Buoyancy for the port side of a robot's domed bow. Datum: x aft from the nose, y to port of the centreline, z from the floor; the hull's axis is at z 205.

- Behind: a cross plate, front face at x 229, with countersunk M5 holes at (y 168, z 292) and (156, 334).
- Below: a deck, top at z 253. A 25 mm angle cleat, 20 mm wide, stands on it against the cross plate at y 220.
- Above: a 6 mm rib, 33° from the top. A cleat on its outboard side reaches 28 mm from the rib's mid-plane, between radii 220 and 240 mm.
- Inboard: a sonar of 24 mm radius, axis at y 94, z 293.
- Outside: the hull's line, from 95 mm radius at x 66 to 250 mm at x 211.
- Load: its own lift, under 10 N. Fuel or water to 275 kPa.
- 12 a year.

The room is an odd wedge, so the float is milled from a block of closed-cell foam and sealed with epoxy paint.

Outside it follows a cone that widens to 243 mm radius, inside the ribs' edges, so that a manway's round bore rubs on the ribs and not on the foam. A flat wall or a pipe can still strike it: midway between the rib and the deck the foam stands proud of the straight line that joins their edges, by about 6 mm at x 170 and 15 mm at x 210. After a knock there the paint must be looked at, and mended if it is broken. The back is flat and lies on the cross plate.

Two steps make room for the cleats. The lower one starts at y 205 and is 30 mm high, 5 mm more than the cleat. The upper one starts at 214 mm radius and stands 33 mm off the rib's mid-plane, again 5 mm clear. Their inner corners have a 10.5 mm radius for a 20 mm cutter, and these rounds reach toward the cleats' square corners, where 3 mm is left. Steps 2 mm smaller each way would leave only 0.2 mm there at the lower cleat, which the paint all but fills, and 0.6 mm at the upper one. Elsewhere the float keeps 2 mm from the rib and half a millimetre from the deck, and its inboard side slants past the sonar.

The cross plate's screws pull on two threaded inserts, bonded into 9.1 mm holes 19 mm deep. At both places the foam is more than 50 mm thick.

The model, in build123d:

```python
"""Brow float. Here y runs to starboard, so the float lies at negative y."""

from math import acos, cos, radians, sin, tan
from build123d import *

AXIS_Z = 205
PLATE = 6
X = Vector(1, 0, 0)
BOW_HOOP_X = 229
DECK_Z = 247
DECK_TOP_Z = DECK_Z + PLATE
FLOAT_GAP = 0.5
CUTTER_R = 10.5
DOME = [(100, 0), (100, 122), (209, 243, 25), (BOW_HOOP_X, 243), (BOW_HOOP_X, 0)]
INSERT_D, INSERT_L = 9, 16
BROW_SCREWS = [(168, 292), (156, 334)]


def outline(corners):
    """A closed polygon in the open sketch. A corner's third number is its radius."""
    if sum(a[0] * b[1] - a[1] * b[0] for a, b in zip(corners, [*corners[1:], corners[0]])) < 0:
        corners = corners[::-1]
    points, ends, edges = [Vector(*c[:2]) for c in corners], [], []
    for k, p in enumerate(points):
        radius = corners[k][2] if len(corners[k]) > 2 else 0
        a, b = (points[k - 1] - p).normalized(), (points[(k + 1) % len(points)] - p).normalized()
        half = acos(max(-1, min(1, a.dot(b)))) / 2
        back = radius / tan(half)
        middle = p + (a + b).normalized() * (radius / sin(half) - radius) if radius else None
        ends.append((p + a * back, middle, p + b * back))
    for (start, middle, end), following in zip(ends, [*ends[1:], ends[0]]):
        if middle:
            edges.append(Edge.make_three_point_arc(start, middle, end))
        if (end - following[0]).length > 1e-6:
            edges.append(Edge.make_line(end, following[0]))
    add(Face(Wire(edges)))


def flipped(corners, sx=-1, sy=1):
    return [(c[0] * sx, c[1] * sy, *c[2:]) for c in corners]


def arch(angle, r, side=0):
    """The point (y, z) at r from the hull's axis, angle from the top, and side to starboard of that ray."""
    a = radians(angle)
    return r * sin(a) + side * cos(a), AXIS_Z + r * cos(a) - side * sin(a)


def frame(origin, z, x=None):
    return Plane(origin=origin, z_dir=z, x_dir=x).location


def drill(d, way, depth, points):
    with Locations(*[frame(p, way) for p in points]):
        Cylinder(d / 2, depth, align=(Align.CENTER, Align.CENTER, Align.MIN), mode=Mode.SUBTRACT)


def insert_holes(way, points):
    drill(INSERT_D + 0.1, way, INSERT_L + 3, points)


def dome_float(corners):
    """The part of the bow's dome that lies behind this outline in (y, z)."""
    with BuildPart() as part:
        with BuildSketch(Plane.XY.offset(AXIS_Z)):
            outline(DOME)
        revolve(axis=Axis((0, 0, AXIS_Z), X))
        with BuildSketch(Plane.YZ):
            outline(corners)
        extrude(amount=BOW_HOOP_X + 1, mode=Mode.INTERSECT)
    return part.part


low = DECK_TOP_Z + FLOAT_GAP
with BuildPart() as part:
    # The steps' rounds stay 3 clear of the cleats' square corners
    add(dome_float(flipped([(141, low), (205, low), (205, low + 30, CUTTER_R), (260, low + 30), arch(33, 290, 33), arch(33, 214, 33) + (CUTTER_R,), arch(33, 214, 5), arch(33, 188, 5)])))
    insert_holes(-X, [(BOW_HOOP_X, *p) for p in flipped(BROW_SCREWS)])

result = part.part
```
